One of two opposed gripper jaws, this one slides 5 mm outward to release a microplate. Measure outward from the cam's axis, up from it, and forward from the mounting face.

It bolts to a guide runner centred 29.5 out and 20 up, whose face is 8 forward, with M2 threads 13 × 12 apart. An oval cam, 1 to 6.5 forward, pushes it from 5 to 10 mm out. The finger's shank, 9 mm wide from 6 below to 3 above the axis, has its inner face 44 out and M3 screws 8 and 20 forward, 1.5 below the axis. Pressed 3 mm pins hold a spring (26.5 out, 20 up) and a rocker (2.5 past the axis, 20 up); the spring's is grooved and takes a full 3 mm hole, the rocker's is a plain dowel. A 5 × 2 magnet faces backward, 14 out and 2 down. The opposite jaw's rocker pin is 7 up, 2.5 out on this side. Spring force 20 N; 100 a year.

The cam rubs on this jaw at every grip, yet the jaw should be light on its small guide. Aluminium 6061-T6, hard-anodised and greased, gives both.

Three shapes join in one milled piece. A 4 mm plate lies on the runner and carries both pins; its tongue crosses the middle to reach the rocker. A 12 mm high bar runs inward to the cam and ends in a flat face 5 mm from the axis. It starts 1.5 mm off the mounting face and has the magnet's pocket in its back. At the outer end a deeper knuckle takes the finger.

The shank lies in a seat 2 mm deep and, once coated, only 0.04 mm wider than itself, so the seat sets the finger's angle and the two M3 screws merely clamp. The seat is milled 9.09 mm wide, to finish at 9.04: 0.05 mm of hard anodising grows by half its thickness on each face, and a seat milled to 9.04 would leave 8.99 mm for the 9 mm shank. The pin holes and threads are plugged before coating, and keep their size. A recess in the plate lets the opposite jaw's tongue pass. The outline's inside corners have 3.2 mm radii for the cutter.

The part in OpenSCAD (millimetres):

```openscad
// Left jaw.

$fn = 96;
eps = 0.01;

PIN_TIGHT = 0.03;  // the hole for a pressed dowel is reamed so much under size
SLIP = 0.02;  // the finger's seat, once coated, is so much wider on each side
COAT = 0.05;  // hard anodising, which grows by half its thickness on each face; pin holes and threads are plugged
JAW_RAIL_Z = 20;
JAW_BLOCK = 29.5;
JAW_PLATE = [17, 28.5, 4];
JAW_BAR = [6, 1.5];
JAW_KNUCKLE = [31, 25];
FINGER_SEAT = 2;
LINK_Z = 13.5;
LINK_ARM = 6.5;
LINK_PIN = 3;
HALL_AT = [-19, -2];
MAGNET = [5, 2];
CAM_LOW = 5;
CAM_HIGH = 10;
SPRING_X = 26.5;
GRIP_GAP = 84;
PAD = [40, 8, 2];
FINGER_X = GRIP_GAP / 2 + PAD[2];
FINGER_ROOT = [-6, 3];  // its shank lies in a seat of the jaw
FINGER_SCREWS = [[-20, -1.5], [-8, -1.5]];
JAW_FACE = -8;
JAW_BOLT_GRID = [13, 12];
M3_PITCH = 0.5;
M2_CLEARANCE = 2.4;

// Rotations that turn +z to each way
RIGHT = [0, 90, 0];
BACK = [-90, 0, 0];
FRONT = [90, 0, 0];

function grid(across, along, x = 0, y = 0) =
    [for (i = [-1, 1], j = [-1, 1]) [x + i * across / 2, y + j * along / 2]];
function on_x(x, spots) = [for (s = spots) [x, s[0], s[1]]];
function on_y(y, spots) = [for (s = spots) [s[0], y, s[1]]];
function mid(pair) = (pair[0] + pair[1]) / 2;
function span(pair) = pair[1] - pair[0];

module at(points, way) {
    for (p = points) translate(p) rotate(way) children();
}

// Round holes in a face that looks along way.
module hole(points, way, d, depth) {
    at(points, way) translate([0, 0, -depth]) cylinder(d = d, h = depth + eps);
}

module countersink(points, way, d, mouth) {
    deep = (mouth - d) / 2;
    at(points, way) translate([0, 0, -deep])
        cylinder(r1 = d / 2, r2 = mouth / 2 + eps, h = deep + eps);
}

// Drilled holes that end in the drill's point.
module blind(points, way, d, depth) {
    at(points, way) rotate_extrude()
        polygon([[0, -depth - 0.3 * d], [d / 2, -depth], [d / 2, eps], [0, eps]]);
}

// Blind threads, drilled three pitches deeper.
module tapped(points, way, m, pitch, depth) {
    blind(points, way, m - pitch, depth + 3 * pitch);
    hole(points, way, m, depth);
}

module reamed(points, way, d, depth) {
    hole(points, way, d, depth);
    countersink(points, way, d, d + 0.6);
}

// Direction of the band from circle a to circle b
function heading(a, b) =
    let (dx = b[0] - a[0], dy = b[1] - a[1], lean = (b[2] - a[2]) / norm([dx, dy]))
    atan2(dy, dx) - (abs(lean) < 1 - 1e-9 ? asin(lean) : sign(lean) * 90);

function turn(a) = a - 360 * floor(a / 360);

// The face inside a band laid anticlockwise round circles [x, y, radius]; a negative radius is a hollow, 0 a corner.
module banded(rounds) {
    n = len(rounds);
    polygon([
        for (k = [0 : n - 1])
            let (
                c = rounds[k],
                r = c[2],
                first = heading(rounds[(k + n - 1) % n], c),
                last = heading(c, rounds[(k + 1) % n]),
                sweep = turn(last - first) - (r < 0 ? 360 : 0),
                steps = r == 0 ? 0 : ceil($fn * abs(sweep) / 360)
            )
            for (i = [0 : steps])
                let (a = first + (steps == 0 ? 0 : sweep * i / steps))
                [c[0] + r * sin(a), c[1] - r * cos(a)]
    ]);
}

module rounded(xs, ys, r) {
    translate([xs[0] + r, ys[0] + r]) offset(r = r)
        square([span(xs) - 2 * r, span(ys) - 2 * r]);
}

// Extrudes a face drawn in x and z.
module along_y(ys) {
    translate([0, ys[1], 0]) rotate([90, 0, 0]) linear_extrude(span(ys)) children();
}

STROKE = CAM_HIGH - CAM_LOW;
JAW_BOLTS = grid(JAW_BOLT_GRID[0], JAW_BOLT_GRID[1], JAW_BLOCK, JAW_RAIL_Z);

inner = JAW_PLATE[0];
top = JAW_PLATE[1];
t = JAW_PLATE[2];
half = JAW_BAR[0];
gap = JAW_BAR[1];
face = JAW_FACE;
out = FINGER_X + FINGER_SEAT;
pin = -STROKE / 2;
z = LINK_Z + LINK_ARM;
r = 3.2;
seat = span(FINGER_ROOT) + 2 * SLIP + COAT;

bar = [
    [CAM_LOW, -half, 0],
    [JAW_KNUCKLE[0] + 0.5, -half - r, -r],
    [JAW_KNUCKLE[0] + 5, -half - FINGER_SEAT, 0],
    [out, -half - FINGER_SEAT, 0],
    [out, half, 0],
    [CAM_LOW, half, 0]
];
plate = [
    [CAM_LOW, -half, 0],
    [out, -half, 0],
    [out - 3, top - 3, 3],
    [inner + 3, top - 3, 3],
    [inner - r, z + 3 + r, -r],
    [pin, z, 3],
    [inner - r, z - 3 - r, -r],
    [inner - r, half + r, -r],
    [CAM_LOW, half, 0]
];

mirror([1, 0, 0]) difference() {
    union() {
        difference() {
            along_y([-JAW_KNUCKLE[1], -gap]) banded(bar);
            translate([0, -JAW_KNUCKLE[1] - eps, -half - eps])
                cube([JAW_KNUCKLE[0], JAW_KNUCKLE[1] + face - t + eps, 2 * (half + eps)]);
        }
        along_y([face - t, face]) banded(plate);
    }

    translate([FINGER_X, -JAW_KNUCKLE[1] - eps, mid(FINGER_ROOT) - seat / 2])
        cube([FINGER_SEAT + eps, JAW_KNUCKLE[1] - gap + 2 * eps, seat]);
    hole(on_y(face - t, JAW_BOLTS), FRONT, M2_CLEARANCE, t + eps);
    reamed(on_y(face - t, [[SPRING_X, JAW_RAIL_Z]]), FRONT, 3, t + eps);
    reamed(on_y(face - t, [[pin, z]]), FRONT, LINK_PIN - PIN_TIGHT, t + eps);
    tapped(on_x(FINGER_X, FINGER_SCREWS), RIGHT, 3, M3_PITCH, 8);

    // clears the other jaw's tongue
    along_y([face - t - eps, face + 0.3])
        rounded([-CAM_LOW, CAM_LOW + 1], [LINK_Z - LINK_ARM - 3.4, LINK_Z], r);
    blind([[-HALL_AT[0] - STROKE, -gap, HALL_AT[1]]], BACK, MAGNET[0] + 0.1, MAGNET[1]);
}
```
